The top deck of a small six-rotor drone ties the arm roots together and carries the battery, a 49 x 145 x 26 mm pack of 400 g that lies fore and aft over the centre under two 16 mm wide straps. Taking the centre as datum, x to the right and y ahead, the arms lie at 30 degrees and every 60 degrees on, and each has four M2.5 threads: two 85 mm out and 8 mm either side of its line, two 103 mm out and 11 mm either side; an antenna mast with a 12 mm foot stands at x -70, y 0 on an M3 screw, with a 1.5 mm locating pin 4 mm ahead of it. Each arm pushes inwards with up to 44 N, a cable must pass down through the deck, and the yearly need is 4,000.

The arms load this deck in its own plane, so a thin flat sheet is enough: 1.6 mm FR4, routed and drilled, with no tooling to pay for.

Lobes out to 108 mm take the 24 arm screws in 2.7 mm holes. Six windows between 46 and 63.5 mm from the centre take out weight and let the cable through. On the left, the band between window and edge is 14 mm wide, just enough for the 12 mm mast foot, with a 3.2 mm screw hole and a 1.6 mm hole for its pin.

Strap slots of 6 x 20 mm stand at x ±35.5 and y ±16.5 mm. Their inner edges are 65 mm apart, so the straps come up beside the 49 mm pack without cutting into it. There is a second set of slots at x ±20 mm.

The part in build123d (millimetres):

```python
"""Upper plate."""

import functools
import math
from build123d import *

PLATE_T = 1.6
ARM_ANGLES = [30 + 60 * k for k in range(6)]
UPPER_HOLES = [(85, 8), (85, -8), (103, 11), (103, -11)]
FRAME_HOLE = 2.7
UPPER_LOBE = (108, 15.5, 77.5, 22)
LOBE_BLEND = 22
WINDOW_R, WINDOW_HALF = (46, 63.5), (12, 29)
STRAP_SLOTS, STRAP_SLOT = [(20, 21), (35.5, 16.5)], (6, 20)
MAST_X = -70
MAST_PIN_D = 1.5
MAST_PIN_Y = 4


def turned_by(point, angle):
    """A point (x, y) turned about the origin."""
    c, s = math.cos(math.radians(angle)), math.sin(math.radians(angle))
    return (point[0] * c - point[1] * s, point[0] * s + point[1] * c)


def plate_outline(end_r, end_half, flat_r, root_half):
    root_r = (flat_r - root_half / 2) / math.cos(math.radians(30))
    lobe = [(root_r, -root_half), (end_r, -end_half), (end_r, end_half), (root_r, root_half)]
    with BuildSketch() as outline:
        Polygon(*[turned_by(p, a) for a in ARM_ANGLES for p in lobe], align=None)
        fillet(outline.vertices().filter_by(lambda v: math.hypot(v.X, v.Y) < end_r), LOBE_BLEND)
        fillet(outline.vertices().filter_by(lambda v: math.hypot(v.X, v.Y) > end_r), 1.5)
    return outline.sketch


@functools.cache
def make_upper_plate():
    with BuildSketch() as window:
        Polygon((WINDOW_R[0], -WINDOW_HALF[0]), (WINDOW_R[1], -WINDOW_HALF[1]), (WINDOW_R[1], WINDOW_HALF[1]), (WINDOW_R[0], WINDOW_HALF[0]), align=None)
        fillet(window.vertices().group_by(Axis.X)[-1], 4)
        fillet(window.vertices().group_by(Axis.X)[0], 12)
    with BuildPart() as plate:
        with BuildSketch():
            add(plate_outline(*UPPER_LOBE))
            with PolarLocations(0, 6):
                add(window.sketch, mode=Mode.SUBTRACT)
            for x, y in STRAP_SLOTS:
                with GridLocations(2 * x, 2 * y, 2, 2):
                    RectangleRounded(*STRAP_SLOT, 1.5, mode=Mode.SUBTRACT)
            with Locations(*[turned_by(p, a) for a in ARM_ANGLES for p in UPPER_HOLES]):
                Circle(FRAME_HOLE / 2, mode=Mode.SUBTRACT)
            with Locations((MAST_X, 0)):
                Circle(1.6, mode=Mode.SUBTRACT)
            with Locations((MAST_X, MAST_PIN_Y)):
                Circle((MAST_PIN_D + 0.1) / 2, mode=Mode.SUBTRACT)
        extrude(amount=PLATE_T)
    return plate.part


result = make_upper_plate()
```
